- Seals a service lid in a locker's floor, so that spilt drinks can't reach the battery below.
- Datum: the robot's middle line, and a cross line at the lid's front edge.
- Lid: flat aluminium sheet 2 thick, 352 wide, from 0 to 291 behind the cross line, corners of 10. Hatch: 320 wide, from 18 to 262, corners of 10.
- The lid is screwed down on eight standoffs, 7.1 across, which stop it 4 above the floor: 85 to each side at 9 and 283; 168 to each side at 86 and 196.
- Opened for each battery change, and must seal again.
- 30 a year.

The standoffs set the gap, so the seal only has to fill it with some pressure. Closed-cell EPDM foam soaks up no liquid and springs back after each opening. At 6 thick in a gap of 4 it is squeezed by a third, enough to follow a powder-coated floor. It must be a soft grade, of about 0.03 N/mm² at that squeeze, for it bows the lid: the corners reach 68 beyond the line through their nearest two standoffs, and I estimate that they lift by about 1. That leaves the foam there squeezed by about a sixth, which still seals against a spill; a firmer grade would leave less.

I laser cut it as one ring, so there is no joint to leak; for 30 a year that needs no cutting die. It takes the lid's full outline and the hatch's opening, which makes the band 16 wide at the sides, 18 in front and 29 behind.

The standoffs pass through it in holes of 7.5, with 0.2 all round, and so keep it in place while the lid is off. At the sides 4.25 of foam remains on either side of a hole.

The model, in build123d:

```python
"""Hatch gasket. x = 0 is the robot's middle line; y runs to the rear, from a line 194 in front of the lid's front edge; z = 0 is the underside."""

from build123d import *

SIDES = (1, -1)  # left, right
STANDOFF_HOLE = {3: 4.2, 4: 7.1}
COVER_FOAM = 6
HATCH_R = 10  # the corners of hatches and their covers
FLOOR_HATCH = (160, 212, 456)
LID = (176, 194, 485)
LID_SCREWS = [(s * x, y) for s in SIDES for x, y in ((85, 203), (168, 280), (168, 390), (85, 477))]
CUT = Mode.SUBTRACT


def between(x0, x1, y0, y1, r=0):
    """A rectangle by its edges, with corner radius r."""
    face = Face(Wire.make_polygon([(x0, y0), (x1, y0), (x1, y1), (x0, y1)]))
    return face.fillet_2d(r, face.vertices()) if r else face


def hatch(half, y0, y1, r=HATCH_R):
    return between(-half, half, y0, y1, r)


def cut_out(shape, t, *holes, opening=None):
    """A flat piece t thick, with (places, diameter) groups of holes and an opening."""
    with BuildPart() as piece:
        with BuildSketch():
            add(shape)
            if opening:
                add(opening, mode=CUT)
            for places, d in holes:
                with Locations(places):
                    Circle(d / 2, mode=CUT)
        extrude(amount=t)
    return piece.part


result = cut_out(hatch(*LID), COVER_FOAM, (LID_SCREWS, STANDOFF_HOLE[4] + 0.4), opening=hatch(*FLOOR_HATCH))
```
